A bent steel rail guards the sonar at an underwater vehicle's bow. Two posts carry it from a bulkhead; 24 posts a year.

Distances run forward from the bulkhead's face.

- Bulkhead: a 6.6 mm hole for an M6 screw from behind.
- Rail: 16 mm round bar, its centre at 120 mm. Its back has a seat 12.2 mm wide and 3 mm deep, with the cone of a 118° drill, and an M6 screw comes through from the front.
- The fairing's skin lies at about 87 to 93 mm, with a 16 mm hole for the post.
- The sonar's housing passes 20 mm below the post's axis.
- A knock on the middle of the rail puts 400 N on the post at the rail, from any side.
- Sea water; bare metal is welcome.

The knock bends the post most at the bulkhead, while the fairing's hole limits it to less than 16 mm farther out. So it is stepped: an 18 mm foot, 42 mm long, then a short taper to 12 mm, which passes the skin with 2 mm of air all round.

At the foot 400 N × 120 mm is 48 N m, or 85 MPa. Inside its chamfer the foot bears out to a radius of 8.5 mm, which keeps the pull on the M6 screw behind it to about 48 / 0.0085 = 5.6 kN. A post of 12 mm all the way would see about 300 MPa there, more than plain 316 stands. Where the 12 mm part begins, 72 mm from the rail, it is 170 MPa.

It is turned from bright 316 bar, which needs no coating. The length is 116.3 mm, and the front end is coned like the drilled seat, so the post centres itself and bears on the cone. Both ends have M6 threads 15 mm deep.

The model, in build123d:

```python
"""Upper rail post, drawn along z, forward from the bulkhead's face. BULKHEAD_X and RAILS are places on the vehicle, whose x runs aft."""

from typing import NamedTuple
from build123d import *

UP = (0, 0, 1)
DOWN = (0, 0, -1)
PITCH = {2: 0.4, 3: 0.5, 4: 0.7, 5: 0.8, 6: 1, 8: 1.25, 10: 1.5, 12: 1.75, 16: 2}
TAP_DRILL = {2: 1.6, 3: 2.5, 4: 3.3, 5: 4.2, 6: 5, 8: 6.8, 10: 8.5, 12: 10.2, 16: 14}
DRILL_POINT = 0.3  # 118 degrees, times the diameter
BULKHEAD_X = 120
RAIL_D = 16
RAILS = ((0, 634), (20, 478))  # x and height of the upper rail, which this post carries, and of a lower one
POST_D = 12
POST_SEAT = 3
POST_FOOT_D, POST_FOOT_L = 18, 42


class Bore(NamedTuple):
    """A round hole; depth is that of the full diameter."""

    at: tuple
    along: tuple
    d: float
    depth: float
    tap: float = 0
    tap_depth: float = 0
    pitch: float = 0
    sink: float = 0
    ream: float = 0
    flat: bool = False


def tapped(m, at, along, thread):
    return Bore(at, along, TAP_DRILL[m], thread + 2.5 * PITCH[m], m, thread)


def facing(at, way, x_dir=None):
    return Location(Plane(origin=at, x_dir=x_dir, z_dir=way))


def drill(bores):
    tools = []
    for b in bores:
        r = (b.ream or b.d) / 2
        mouth = b.tap / 2 or r
        wall = [(b.sink / 2 + 0.5, -0.5), (mouth, b.sink / 2 - mouth)] if b.sink else [(mouth, -0.5)]
        wall += [(mouth, b.tap_depth), (r, b.tap_depth)] if b.tap else []
        floor = [(r, b.depth), *([(b.d / 2, b.depth)] if b.ream else []), (0, b.depth + (0 if b.flat else DRILL_POINT * b.d))]
        half = Face(Wire.make_polygon([(u, 0, w) for u, w in [(0, -0.5), *wall, *floor]]))
        tools.append(Solid.revolve(half, 360, Axis.Z).moved(facing(b.at, b.along)))
    add(tools, mode=Mode.SUBTRACT)


def outline(points, plane=Plane.XY):
    """A polygon; a third number chamfers that corner, or rounds it if negative."""
    with BuildSketch(plane) as sketch:
        corners = [p[:2] for p in points]
        area = sum(a[0] * b[1] - a[1] * b[0] for a, b in zip(corners, corners[1:] + corners[:1]))
        Polygon(*(corners if area > 0 else corners[::-1]), align=None)
        for u, v, size in (p for p in points if len(p) > 2):
            corner = sketch.vertices().sort_by_distance((u, v))[0]
            chamfer(corner, size) if size > 0 else fillet(corner, -size)
    return sketch.sketch


def profile(points):
    """Half section of a turned piece, as radius and z."""
    return outline(points, Plane.XZ)


def turned(half, grooves=(), bores=()):
    """A piece turned about z, with its outside grooves (z, width, root radius) and its holes."""
    with BuildPart() as piece:
        revolve(half, Axis.Z)
        for z, width, root in grooves:
            revolve(profile([(root, z), (root + 20, z), (root + 20, z + width), (root, z + width)]), Axis.Z, mode=Mode.SUBTRACT)
        if bores:
            drill(bores)
    return piece.part


RAIL_SEAT_D = POST_D + 0.2
POST_TIP_R = 4


def post_length(rail):
    return BULKHEAD_X - RAILS[rail][0] - RAIL_D / 2 + POST_SEAT + DRILL_POINT * (RAIL_SEAT_D - 2 * POST_TIP_R)


def post_profile(rail):
    """Its tip is coned like the drilled seat in the rail."""
    length = post_length(rail)
    return profile([(0, 0), (POST_FOOT_D / 2, 0, 0.5), (POST_FOOT_D / 2, POST_FOOT_L), (POST_D / 2, POST_FOOT_L + 6), (POST_D / 2, length - DRILL_POINT * (POST_D - 2 * POST_TIP_R)), (POST_TIP_R, length), (0, length)])


def end_taps(m, length, thread):
    return [tapped(m, (0, 0, 0), UP, thread), tapped(m, (0, 0, length), DOWN, thread)]


rail = 0

result = turned(post_profile(rail), bores=end_taps(6, post_length(rail), 15))
```
